At the front of a 12 mm long stator core, this piece keeps the coils off the iron and carries the driver board. Heights count forward from the core's front face, radii from the axis. The core has twelve teeth, 3.6 mm wide, with slots from 16.3 to 25.8 mm radius that open 2.4 mm wide; a matching piece enters them from the rear. Each tooth gets 35 turns of 0.5 mm wire, from 17.7 mm radius outward. The board is 1.6 mm thick. Its back must lie at 5.5 mm, where its sensors read the magnet, and it has three 2.1 mm holes on a 26.05 mm radius, at teeth 3, 7 and 11, counted anticlockwise from tooth 0. Four 1 mm terminal pins stand at 15.7 mm radius on teeth 0, 2, 4 and 9, and their solder must bear no load. A magnet turns outside 28.5 mm radius; a fixed tube fills the middle to 13.7 mm. Flame class V-0; 300,000 a year.

Thin walls, heat from soldering and the V-0 rule lead me to flame-retardant PBT with 30% glass, injection moulded round the four pins. Plain glass-filled PBT is only HB, and the walls thin to about 0.9 mm, the bosses to 0.69 mm round the pins' 1.5 mm heads, so the grade must be rated V-0 at 0.69 mm or thinner. Each pin sits 2.6 mm deep in a 2.9 mm boss.

Liners reach 5.8 mm into the slots, just short of half the core, so the pieces from both ends can't collide. They are about 1.1 mm thick with 0.1 mm play to the iron. A 1 mm plate covers the teeth, and its edges are chamfered 0.5 mm where the wire turns.

An inner collar 3.4 mm high and outer cheeks 4 mm high hold the coils. Four layers of wire on the plate reach about 3.2 mm.

Three posts rise from the cheeks. Ribs beside them form ledges at exactly 5.5 mm, which set the sensors' distance. The posts pass through the board and are staked hot into 3.2 mm heads, so they carry the board and the pins carry only current. Standing walls have 0.6° of draft.

The model, in FreeCAD:

```python
"""Front insulator. With bosses for the terminal pins, and three posts that carry the board.

Drawn with the posts staked, as they are on the board; staked = False gives the shape to mould."""

import math
import FreeCAD as App
import Part
from FreeCAD import Vector

TEETH = 12
STATOR_D = 56
TOOTH_W = 3.6
YOKE_R = 16.3
SHOE_R = 25.8
SLOT_OPENING = 2.4
SLOT_CORNER = 0.5
PLATE_T = 1
PLATE_ID = 28.4
PLATE_OD = 54.8
PLATE_CHAMFER = 0.5
LINER_T = 1.2  # from the iron, with the play
LINER_DEPTH = 5.8
LINER_PLAY = 0.1
COLLAR_R = 16.5
COLLAR_H = 3.4
CHEEK_R = 26.05
CHEEK_H = 4
WALL_T = 1
MOULD_DRAFT = 0.6
MOULD_FILLET = 0.3
POST_D = 2
POST_HEAD_D = 3.2  # heat staked over the board
POST_HEAD_H = 0.9
POST_CHAMFER = 0.3
POSTS = 3
POST_TOOTH = 3  # the first one's
LEDGE_H = 5.5  # a rib along the cheek, on both sides of a post
LEDGE_W = 4.6
LEDGE_T = 1.3
PIN_D = 1
PIN_L = 8
PIN_R = 15.7
PIN_BOSS_D = 2.9
PIN_DEPTH = 2.6  # moulded in so far
PIN_CHAMFER = 0.2
PIN_HEAD_D = 1.5  # anchors it in the plastic while it is soldered
PIN_HEAD_H = 0.5
PHASES = ((0, 1, 6, 7), (2, 3, 8, 9), (4, 5, 10, 11))
STAR_TOOTH = 9
BOARD_T = 1.6
BOARD_POST_HOLE_D = 2.1
TOOTH_PITCH = 360 / TEETH
PIN_TEETH = (*(teeth[0] for teeth in PHASES), STAR_TOOTH)


def tan(degrees):
    return math.tan(math.radians(degrees))


def polar(r, degrees):
    return r * math.cos(math.radians(degrees)), r * math.sin(math.radians(degrees))


def around(shape, count, start=0):
    """Copies of a shape, evenly spaced about the Z axis."""
    return [shape.rotated(Vector(), Vector(0, 0, 1), start + i * 360 / count) for i in range(count)]


def rounded_polygon(points, corners, radius):
    """A closed wire through the points, rounded at those that are in corners."""
    rounds = []
    for i, p in enumerate(points):
        if p not in corners:
            rounds.append((p,))
            continue
        back = (points[i - 1] - p).normalize()
        ahead = (points[(i + 1) % len(points)] - p).normalize()
        inward = (back + ahead).normalize()
        half = back.getAngle(ahead) / 2
        reach = radius / math.tan(half)
        rounds.append((p + back * reach, p + inward * (radius / math.sin(half) - radius), p + ahead * reach))
    edges = []
    for before, here in zip(rounds[-1:] + rounds[:-1], rounds):
        edges.append(Part.LineSegment(before[-1], here[0]).toShape())
        if len(here) == 3:
            edges.append(Part.Arc(*here).toShape())
    return Part.Wire(edges)


def chamfer_top(shape, size):
    top = max(shape.Edges, key=lambda e: e.CenterOfMass.z)
    return shape.makeChamfer(size, [top])


def slot_side(inset, opening):
    """A slot lies about +x. Corners of its upper half, set in from the iron: root, tooth root, under the shoe, and at the opening."""
    half = math.radians(TOOTH_PITCH / 2)
    along, across = Vector(math.cos(half), math.sin(half), 0), Vector(math.sin(half), -math.cos(half), 0)
    root, shoe, flank = YOKE_R + inset, SHOE_R - inset, TOOTH_W / 2 + inset
    corners = [along * root + across * flank, along * shoe + across * flank]
    return [(root / math.cos(half), 0), *((p.x, p.y) for p in corners), ((shoe - opening / 2 * math.sin(half)) / math.cos(half), opening / 2)]


def slot_sketch(inset, opening, corner, z, through=True):
    """One slot; through: with its opening, out past the stator's rim."""
    side = slot_side(inset, opening) + [(STATOR_D / 2 + 1, opening / 2)] * through
    outline = [(x, -y) for x, y in side[1:]] + side[:0:-1] + side[:1]
    corners = [Vector(x, sign * y, z) for x, y in side[1:3] for sign in (-1, 1)]
    return rounded_polygon([Vector(x, y, z) for x, y in outline], corners, corner)


def insulator_form(collar_r, collar_h):
    """The plate lies on the stack at z = 0; the liners reach down into the slots, collar and cheeks hold the coils."""
    slope = tan(MOULD_DRAFT)
    lean, top = LINER_DEPTH * slope, CHEEK_H + 1
    liner = Part.makeLoft([
        slot_sketch(LINER_PLAY, SLOT_OPENING, SLOT_CORNER, 0, False),
        slot_sketch(LINER_PLAY + lean, SLOT_OPENING, SLOT_CORNER, -LINER_DEPTH, False),
    ], True, True)

    levels = ((-LINER_DEPTH, lean), (0, 0), (top, top * slope))
    window = Part.makeLoft([slot_sketch(LINER_T - wider, SLOT_OPENING + 0.2 + 2 * wider, SLOT_CORNER / 2, z) for z, wider in levels], True, True)

    edge_breaks = []  # where the wire turns over the tooth
    flank = TOOTH_W / 2 + LINER_T
    for y in (flank, -flank):
        x, c = YOKE_R + LINER_T, PLATE_CHAMFER
        diamond = Part.makePolygon([
            Vector(x, y + c, PLATE_T),
            Vector(x, y, PLATE_T + c),
            Vector(x, y - c, PLATE_T),
            Vector(x, y, PLATE_T - c),
            Vector(x, y + c, PLATE_T),
        ])
        edge_break = Part.Face(diamond).extrude(Vector(SHOE_R - YOKE_R - 2 * LINER_T, 0, 0))
        edge_breaks += around(edge_break, TEETH)

    section = [Vector(PLATE_ID / 2, 0, 0), Vector(PLATE_OD / 2, 0, 0), Vector(PLATE_OD / 2 - PLATE_T * slope, 0, PLATE_T)]
    for r, height in ((CHEEK_R, CHEEK_H), (collar_r, collar_h)):
        foot, tip = WALL_T / 2 - PLATE_T * slope, WALL_T / 2 - height * slope
        section += [Vector(r + foot, 0, PLATE_T), Vector(r + tip, 0, height), Vector(r - tip, 0, height), Vector(r - foot, 0, PLATE_T)]
    section.append(Vector(PLATE_ID / 2 + PLATE_T * slope, 0, PLATE_T))
    corners = [v for v in section if v.z > 0.1 and PLATE_ID / 2 + MOULD_FILLET < v.x < PLATE_OD / 2 - MOULD_FILLET]
    profile = Part.Face(rounded_polygon(section, corners, MOULD_FILLET))

    insulator = profile.revolve(Vector(), Vector(0, 0, 1), 360)
    insulator = insulator.fuse(around(liner, TEETH, TOOTH_PITCH / 2)).removeSplitter()
    insulator = insulator.cut(around(window, TEETH, TOOTH_PITCH / 2)).removeSplitter()
    return insulator.cut(edge_breaks).removeSplitter()


def post_tail():
    """How far a post stands out of the board before it is staked."""
    d = POST_D - 2 * (LEDGE_H + BOARD_T) * tan(MOULD_DRAFT)
    return round((POST_HEAD_H * POST_HEAD_D**2 + BOARD_T * (BOARD_POST_HOLE_D**2 - d**2)) / d**2, 1)


def ledge_outline(z):
    inset = z * tan(MOULD_DRAFT)
    x, y = LEDGE_T / 2 - inset, LEDGE_W / 2 - inset
    points = [Vector(-x, -y, z), Vector(x, -y, z), Vector(x, y, z), Vector(-x, y, z)]
    return rounded_polygon(points, points, MOULD_FILLET - inset)


def board_post(staked):
    """The board lies on the ledge, which sets the Hall latches' gap; the post passes through it and is staked down."""
    height = LEDGE_H + (0 if staked else BOARD_T + post_tail())
    post = Part.makeCone(POST_D / 2, POST_D / 2 - height * tan(MOULD_DRAFT), height)
    if staked:
        neck = Part.makeCylinder(BOARD_POST_HOLE_D / 2, BOARD_T, Vector(0, 0, LEDGE_H))
        head = Part.makeCylinder(POST_HEAD_D / 2, POST_HEAD_H, Vector(0, 0, LEDGE_H + BOARD_T))
        post = post.fuse([neck, head]).removeSplitter()
    post = chamfer_top(post, POST_CHAMFER)
    ledge = Part.makeLoft([ledge_outline(0), ledge_outline(LEDGE_H)], True, True)
    return post.fuse(ledge).removeSplitter()


def make_pin():
    pin = chamfer_top(Part.makeCylinder(PIN_D / 2, PIN_L), PIN_CHAMFER)
    return pin.fuse(Part.makeCylinder(PIN_HEAD_D / 2, PIN_HEAD_H)).removeSplitter()


staked = True

pins = [polar(PIN_R, tooth * TOOTH_PITCH) for tooth in PIN_TEETH]
insulator = insulator_form(COLLAR_R, COLLAR_H)

boss = Part.makeCone(PIN_BOSS_D / 2, PIN_BOSS_D / 2 - COLLAR_H * tan(MOULD_DRAFT), COLLAR_H)
insulator = insulator.fuse([boss.translated(Vector(x, y, 0)) for x, y in pins]).removeSplitter()

post = board_post(staked).translated(Vector(CHEEK_R, 0, 0))
insulator = insulator.fuse(around(post, POSTS, POST_TOOTH * TOOTH_PITCH)).removeSplitter()

pin = make_pin()
insulator = insulator.cut([pin.translated(Vector(x, y, COLLAR_H - PIN_DEPTH)) for x, y in pins]).removeSplitter()

result = insulator
Part.show(result)
```
